A painting robot's arm carries its cable harness over one outer face, and this cover closes that face against solvent vapour, with 2 kPa inside. With the shoulder axis as origin (X forward, Z along the arm, angles from X toward Z), the outline is R77 about the origin, R69 about the elbow at (0, 330), R315 about (177, 159) behind and a hollow R215 about (236, 172) in front, with a 14 mm rim under a 1 mm FKM gasket; M5 threads lie 7.5 mm inside the outline, at 16°, 206° (there 9.6 mm inside, 69.5 mm from the axis) and 277° about the shoulder, 46° and 130° about the elbow, 151°, 168°, 185° and 202° about the rear centre, and 149°, 173° and 197° about the front one. Cable clamps stand 15 mm above the face, racks leave 35 mm, and the yearly need is 400.

The clamps set the depth. A hollow 16.5 mm deep clears them by at least 1.5 mm, and a 4.5 mm crown brings the cover to 21 mm, well inside the 35.

A crescent with a deep, closed back suits A356 sand casting at 400 a year. It is cast with its outside down, then faced on the open side, drilled and painted. The outside has 4° of draft and the hollow 2°, so the pattern draws cleanly.

The hollow starts 15 mm inside the outline, which gives a continuous sealing rim with all screws but one on its middle. The twelve screws are sunk in 10 mm counterbores and grip 7 mm of metal, so they can stay short. At 206° about the shoulder, though, the screw sits 9.6 mm inside the outline, and in a plain hollow its counterbore would leave only 0.8 mm of wall, against 2.8 mm at the others. A sand casting can stray by that much, which would open the pressurised room to the solvent vapour. So a column is left standing in the hollow about that screw, 18 mm across at its root and with the hollow's 2° of draft, which makes the wall 3.7 mm. It stands out of the hollow's side by only 3 mm. The crown's edge is rounded to 15 mm, which leaves no sharp corner to hold overspray when the arm is wiped.

CAD program (CadQuery, mm):

```python
"""Right arm cover. The origin is on the shoulder axis, in the sealing face; X runs forward, Y along the arm (the brief's Z) and Z outward."""

import math
import cadquery as cq


def polar(radius, angle, centre=(0, 0)):
    return centre[0] + radius * math.cos(math.radians(angle)), centre[1] + radius * math.sin(math.radians(angle))


def bearing_of(start, end):
    return math.degrees(math.atan2(end[1] - start[1], end[0] - start[0])) % 360


ARM_LENGTH = 330
POCKET_DRAFT = 2
STOCK = 3
FILLET = 4
CLEAR = {3: 3.4, 4: 4.5, 5: 5.5, 6: 6.6, 8: 9, 10: 11, 12: 14}
SINK = {3: 6, 4: 8, 5: 10, 6: 11}
ARM_END_R = (77, 69)  # at shoulder and elbow
ARM_BACK_R, ARM_FRONT_R = 315, 215
ARM_RIM = 14
ARM_COVER_T, ARM_COVER_WALL, ARM_COVER_ROUND, ARM_COVER_GRIP = 21, 4.5, 15, 7
ARM_SCREW_INSET = 7.5
ARM_COVER_COLUMN = 18  # across its root; it thickens the wall round the screw at 206 degrees, which lies nearest the hollow


def arc_centre(from_shoulder, from_elbow):
    z = (from_shoulder ** 2 - from_elbow ** 2 + ARM_LENGTH ** 2) / (2 * ARM_LENGTH)
    return math.sqrt(from_shoulder ** 2 - z ** 2), z


ARM_ENDS = [(0, 0), (0, ARM_LENGTH)]
BACK_CENTRE = arc_centre(*(ARM_BACK_R - r for r in ARM_END_R))
FRONT_CENTRE = arc_centre(*(ARM_FRONT_R + r for r in ARM_END_R))
ARM_COVER_SPOTS = [
    *(polar(ARM_END_R[0] - ARM_SCREW_INSET, a) for a in (206, 277, 16)),
    *(polar(ARM_FRONT_R + ARM_SCREW_INSET, a, FRONT_CENTRE) for a in (197, 173, 149)),
    *(polar(ARM_END_R[1] - ARM_SCREW_INSET, a, ARM_ENDS[1]) for a in (46, 130)),
    *(polar(ARM_BACK_R - ARM_SCREW_INSET, a, BACK_CENTRE) for a in (151, 168, 185, 202)),
]


def crescent(inset=0.0, z=0.0):
    rear = [polar(ARM_BACK_R - inset, a, BACK_CENTRE) for a in (bearing_of(BACK_CENTRE, ARM_ENDS[0]), 180, bearing_of(BACK_CENTRE, ARM_ENDS[1]))]
    hollow = [polar(ARM_FRONT_R + inset, a, FRONT_CENTRE) for a in (bearing_of(FRONT_CENTRE, ARM_ENDS[0]), 180, bearing_of(FRONT_CENTRE, ARM_ENDS[1]))]
    return (
        cq.Workplane("XY", origin=(0, 0, z))
        .moveTo(*rear[0])
        .threePointArc((0, inset - ARM_END_R[0]), hollow[0])
        .threePointArc(hollow[1], hollow[2])
        .threePointArc((0, ARM_LENGTH + ARM_END_R[1] - inset), rear[2])
        .threePointArc(rear[1], rear[0])
        .close()
    )


def arm_cover_casting():
    column_length = ARM_COVER_T + STOCK
    column = cq.Solid.makeCone(
        ARM_COVER_COLUMN / 2,
        ARM_COVER_COLUMN / 2 - column_length * math.tan(math.radians(POCKET_DRAFT)),
        column_length,
        pnt=cq.Vector(*ARM_COVER_SPOTS[0], ARM_COVER_T - ARM_COVER_WALL),
        dir=cq.Vector(0, 0, -1),
    )
    hollow = (
        crescent(ARM_RIM + 1, -STOCK)
        .extrude(STOCK + ARM_COVER_T - ARM_COVER_WALL, taper=POCKET_DRAFT)
        .faces(">Z").edges().fillet(2 * FILLET)
        .cut(cq.Workplane(obj=column))
    )
    cover = (
        crescent(-0.3, -STOCK)
        .extrude(STOCK + ARM_COVER_T, taper=4)
        .faces(">Z").edges().fillet(ARM_COVER_ROUND)
    )
    return cover, hollow


def make_right_arm_cover():
    skin, hollow = arm_cover_casting()
    stock = cq.Workplane("XY", origin=(0, 0, -2 * STOCK)).box(1200, 1200, 2 * STOCK, centered=(True, True, False))
    return (
        skin.cut(hollow)
        .cut(stock)
        .copyWorkplane(cq.Workplane("XY", origin=(0, 0, ARM_COVER_T)))
        .pushPoints(ARM_COVER_SPOTS)
        .cboreHole(CLEAR[5], SINK[5], ARM_COVER_T - ARM_COVER_GRIP)
    )


result = make_right_arm_cover()
```
